- Towing point at the nose of a 1.5 t underwater vehicle.
- Load: 5,000 N, with the line level and up to 30 degrees to either side. Take it as acting at the eye's foremost point.
- Mates with the tongue of a stem plate in stainless 316. The tongue stands upright in the vehicle's centre plane, 12.7 mm thick and 32 mm high, and keeps that height for 109 mm back from its end. A 12.7 mm gusset welded to each side, level with the tongue's middle, stays it against side pull and stops 32 mm short of its end.
- Datum: the tongue's end. A nose pad's face lies 1 mm ahead of it; pad and nose skin are slotted to suit the eye.
- A shackle of 25 mm stock must pass through, with at least 55 mm clear ahead of the pad.
- Sea water, wet and dry by turns.
- Three a year.

The side pull governs: 5,000 x sin 30° = 2,500 N, trying to bend the eye over at the tongue's end.

A single 20 mm rod of 316 is bent into a U whose legs lie above and below the tongue. They run 94 mm back along it for the welds. The tongue's 32 mm height sets the bend: 16 mm radius inside, 26 mm to the rod's centre.

The tip stands 86 mm ahead of the tongue. Bending there is 2,500 x 86 / (2 x 785 mm³) = 137 MPa, and the forward pull adds 7 MPa. That leaves a factor of 1.4 to yield at about 205 MPa. A 16 mm rod would reach 267 MPa and bend.

The opening is 32 mm high and reaches 65 mm ahead of the pad, enough for the shackle. Bending leaves no joint in the loaded loop, and the piece is passivated after welding.

CAD program (build123d, mm):

```python
"""Bow eye, drawn in the vehicle's frame: X forward, Z up. The tongue's end lies at x = 2314, and its middle at z = EYE_Z."""

from build123d import *

EYE_Z = -12
EYE_ROD, EYE_R, EYE_TIP, EYE_ROOT = 20, 26, 2400, 2220
EYE_BEND_X = EYE_TIP - EYE_ROD / 2 - EYE_R

with BuildPart() as eye:
    with BuildLine(Plane.XZ):
        Line((EYE_ROOT, EYE_Z - EYE_R), (EYE_BEND_X, EYE_Z - EYE_R))
        CenterArc((EYE_BEND_X, EYE_Z), EYE_R, -90, 180)
        Line((EYE_BEND_X, EYE_Z + EYE_R), (EYE_ROOT, EYE_Z + EYE_R))
    with BuildSketch(Plane.YZ.offset(EYE_ROOT)):
        with Locations((0, EYE_Z - EYE_R)):
            Circle(EYE_ROD / 2)
    sweep()

result = eye.part
```
